A low driverless vehicle needs its top closed over the battery and electrics, with access for service; 40 are made a year. The chassis top is flat at 313 mm above the floor, between sheet covers 330 mm ahead of and behind the middle and side panels whose inner faces are 398 mm to either side, and it has M5 threads at ±130 and ±340 mm across and ±215 mm along. Two 30 mm pins rise through the top on the centre line, 290 mm ahead of and behind the middle, and when they are down the vehicle drives under steel sockets at 331 mm, so nothing fixed may stand above 320 mm.

Only 18 mm lies between the chassis top and the sockets, and the flat chassis top carries the sheet along its sides and at its screws, so a flat sheet is the right shape. I laser-cut it from 2 mm DC01 and powder-coat it. Its top comes to 315 mm, and low button heads add less than 3 mm.

It measures 795 x 658 mm, which leaves 0.5 mm to each side panel and 1 mm to each end cover. The corners have a 4 mm radius.

Eight holes of 6.6 mm take the M5 screws. The extra play lets the lid be centred between the covers although the chassis is welded. Two 36 mm holes leave 3 mm all round the pins.

At 79.5 × 65.8 × 0.2 cm and 7.85 g/cm³ it weighs about 8.2 kg, so one person can lift it off.

CAD program (CadQuery, mm):

```python
"""Lid. The middle of its underside is the origin, 313 mm above the floor; x is across the vehicle and y along it."""

import cadquery as cq

CLEAR = {3: 3.4, 4: 4.5, 5: 5.5, 6: 6.6, 8: 9, 10: 11}  # ISO 273, medium
BODY_X = 400
SIDE_Y = 330
SKIN = 2
LID_SCREWS = [(x, y) for x in (-340, -130, 130, 340) for y in (-215, 215)]
PIN_Y = 290
PIN_D = 30

result = (
    cq.Workplane("XY")
    .box(2 * (BODY_X - SKIN) - 1, 2 * SIDE_Y - 2, SKIN, centered=(True, True, False))
    .edges("|Z")
    .fillet(4)
    .cut(cq.Workplane("XY").pushPoints(LID_SCREWS).circle(CLEAR[6] / 2).extrude(SKIN))
    .cut(cq.Workplane("XY").pushPoints([(0, -PIN_Y), (0, PIN_Y)]).circle((PIN_D + 6) / 2).extrude(SKIN))
)
```
